If a glass vial bursts in our microwave cavity, liquid and vapour must not reach the waveguide slots in the cavity's wall. This liner keeps them inside. It must let 2455 MHz through and come out by hand for cleaning.

Heights are from the cavity's floor. The wall's bore is 78 mm. On the floor stands a seat ring, 10 mm high, with a smooth 74.8 mm bore from 2 to 8 mm height and 15° lead-ins at both ends; the liner's foot must seal there. From above comes a 68 mm plug that reaches down to 66 mm. It carries an O-ring of 2.5 mm cord in a groove of 64.4 mm root, at 80 mm height, which seals in the liner. The plug's shoulder stops at 87.5 mm.

Inside, a 67 mm cup needs an air gap round it, and floor holes out to a radius of 33.75 mm must stay open. Hot solvents, 200 a year.

Low microwave loss, hot solvents and easy cleaning all point to PTFE. I turn it from tube, since both sealing diameters must be round and smooth.

The bore is 68.5 mm. The plug's O-ring then has 2.05 mm of room for its 2.5 mm cord, an 18% squeeze. The same bore leaves 0.75 mm round the cup and clears the floor holes. A chamfer 1 mm wide and 2 mm high at the top leads the ring in.

The outside is 77.2 mm, 0.4 mm clear of the wall. The foot steps down to 74.4 mm to enter the seat. Its groove, 71.6 mm at the root and centred at 6 mm height, holds a 71 x 2 mm ring, squeezed by 0.4 mm in the seat. The step lies at 11 mm, 1 mm above the seat, so the liner stands on the floor and not on the seat's rim. It ends at 86.5 mm, 1 mm below the plug's shoulder.

A finger groove in the bore, 2 mm deep and from 64 to 74 mm height, gives the hand its hold. The foot's ring presses on the seat with about 1.6 N/mm, or 380 N all round, and even greased, at a friction of 0.1, it holds the liner with about 40 N. Fingers spread in a smooth bore, at a friction of 0.2, would have to press outward with 200 N; in the groove they hook under its square upper edge. Its lower side slopes at 45°, so that liquid runs off and the cup slides past. The groove lies below the plug's O-ring and leaves 2.35 mm of wall.

The model, in CadQuery:

```python
"""Liner. Sealed in its seat at its foot, by an O-ring wiped with PFPE grease, and to the plug at its top, it keeps vapour out of the waveguide and the case.
The cavity's floor lies at z = 96."""

import cadquery as cq

SKIN = 1.5
CAVITY_Z = 96
GUIDE_H = 86
CAVITY_TOP = CAVITY_Z + GUIDE_H + SKIN
LINER_D = (68.5, 77.2)
LINER_SEAT_TOP = 106
LINER_FOOT_D = 74.4
LINER_GROOVE = (71.6, 102, 2.7)
FINGER_GROOVE = (160, 170, 2)  # from, to and depth; the liner is drawn out by it


def turned(points):
    """Revolves a half section of (radius, height) about z."""
    return cq.Workplane("XZ").polyline(points).close().revolve(360, (0, 0), (0, 1))


def ring_groove(r, groove):
    """An O-ring's groove in an outside of radius r, on the way up."""
    root, z, wide = groove
    return [(r, z - wide / 2), (root / 2, z - wide / 2), (root / 2, z + wide / 2), (r, z + wide / 2)]


(bore, outside), foot, shoulder, top = [d / 2 for d in LINER_D], LINER_FOOT_D / 2, LINER_SEAT_TOP + 1, CAVITY_TOP - 1
low, high, deep = FINGER_GROOVE
liner = turned([(bore, CAVITY_Z), (foot, CAVITY_Z), *ring_groove(foot, LINER_GROOVE), (foot, shoulder), (outside, shoulder), (outside, top), (bore + 1, top), (bore, top - 2),
                (bore, high), (bore + deep, high), (bore + deep, low + deep), (bore, low)])  # the groove's lower side slopes, to drain

result = liner
```
